Inside a balloon probe's round cabin, a payload plugs into a wall-mounted socket. The same spot joins a sensor's lead to the cabin's cable. A housing is needed for both.

Axes: x from the cabin's axis toward the housing, y sideways, heights from the lid's underside.
- Cabin wall: inside radius 77 mm, thin and airtight. Don't pierce it.
- Floor at -34 mm.
- Payload, with room for its straps: its nearest corner is at (46, -32), and its side passes x 42 at y 0.
- Socket: M8 panel type, rear-mounted, reaching 10 mm back from the panel's outer face.
- Mating plug: 10 mm thick, 32 mm long, with 8 mm of stroke to pull it out.
- Leads of 2 and 2.5 mm arrive from the +y side. A sensor cover begins there at y 21.
- The crew plugs in by hand from above.
- One a year.

A socket facing the axis can't work: from the housing's front at x 59 there are only 17 mm to the payload, and the plug alone is 32 mm long. So the socket sits in a slanted side at (66, -12) and points along the wall, 28° off the sideways direction. The plug with its stroke then passes the payload's corner by about 3 mm.

The housing is 17 mm high, with its top about 3.5 mm under the lid. Its 1.5 mm walls have no back: the edges follow the cabin's curve and are glued to it, which closes the box without a hole in the pressure wall. The open back also gives access to the socket and the wire joints before gluing.

An 8.2 mm hole takes the socket. Two 4 mm holes in the +y side let the leads in. The slant and the curved edges suit printing in PA12 powder.

The model, in build123d:

```python
"""Junction box. On the cabin's wall beside the sensor's cover (CAGE in the names below): its slanted side carries the payload's socket, and it joins the sensor to the cabin's lead.

The lid's underside is at z = LID_Z, 68.95 above the program's origin.
"""

import functools
from math import cos, radians, sin
from build123d import *

THIN = 0.91
PLATE = 3.04
M8_CLEAR = 8.2
BOND = 0.05  # glue line
CABIN_R = 77
CABIN_DEPTH = 66
CABIN_CORNER_R = 47
RING_Z = 65
LID_Z = RING_Z + PLATE + THIN
CAGE_Z = 57
JUNCTION_Y = 10
JUNCTION_H = 17
JUNCTION_X = 59
JUNCTION_T = 1.5
JUNCTION_HOLE_D = 4
JUNCTION_PORTS = ((70.5, CAGE_Z + 4), (69.5, CAGE_Z - 3))  # for the sensor's lead and the cabin's
OUTLET_AT, OUTLET_HEADING = (66, -12), 242  # the payload's socket faces along the wall: a plug of 10 x 32 and its stroke pass the payload's corner


def polar(r, bearing):
    return r * cos(radians(bearing)), r * sin(radians(bearing))


ABOVE = (Align.CENTER, Align.CENTER, Align.MIN)
BELOW = (Align.CENTER, Align.CENTER, Align.MAX)
OUTLET_PLACE = Location(Plane((*OUTLET_AT, CAGE_Z), x_dir=(0, 0, 1), z_dir=polar(1, OUTLET_HEADING)))
CABIN_BOTTOM = LID_Z - CABIN_DEPTH


@functools.cache
def cabin_room(off=0.0):
    with BuildPart() as room:
        with Locations((0, 0, CABIN_BOTTOM - off)):
            Cylinder(CABIN_R + off, CABIN_DEPTH + off, align=ABOVE)
        fillet(edges().sort_by(Axis.Z)[0], CABIN_CORNER_R + off)
    return room.part


def junction_body(inset):
    with BuildPart() as body:
        with Locations((JUNCTION_X + inset, JUNCTION_Y - inset, CAGE_Z)):
            Box(CABIN_R - JUNCTION_X, 4 * JUNCTION_Y, JUNCTION_H - 2 * inset, align=(Align.MIN, Align.MAX, Align.CENTER))
        split(bisect_by=Plane(OUTLET_PLACE).offset(-inset), keep=Keep.BOTTOM)
    return body.part


room, outside, hollow = cabin_room(-BOND), junction_body(0), junction_body(JUNCTION_T)
with BuildPart() as part:
    add(outside)
    fillet(edges().filter_by(Axis.Z).group_by(Axis.X)[0], JUNCTION_T)
    add(hollow, mode=Mode.SUBTRACT)
    add(room, mode=Mode.INTERSECT)
    with Locations(OUTLET_PLACE):
        Cylinder(M8_CLEAR / 2, JUNCTION_T, align=BELOW, mode=Mode.SUBTRACT)
    with BuildSketch(Plane.XZ.offset(-JUNCTION_Y)):  # ways out for both leads
        with Locations(*JUNCTION_PORTS):
            Circle(JUNCTION_HOLE_D / 2)
    extrude(amount=JUNCTION_T, mode=Mode.SUBTRACT)

result = part.part
```
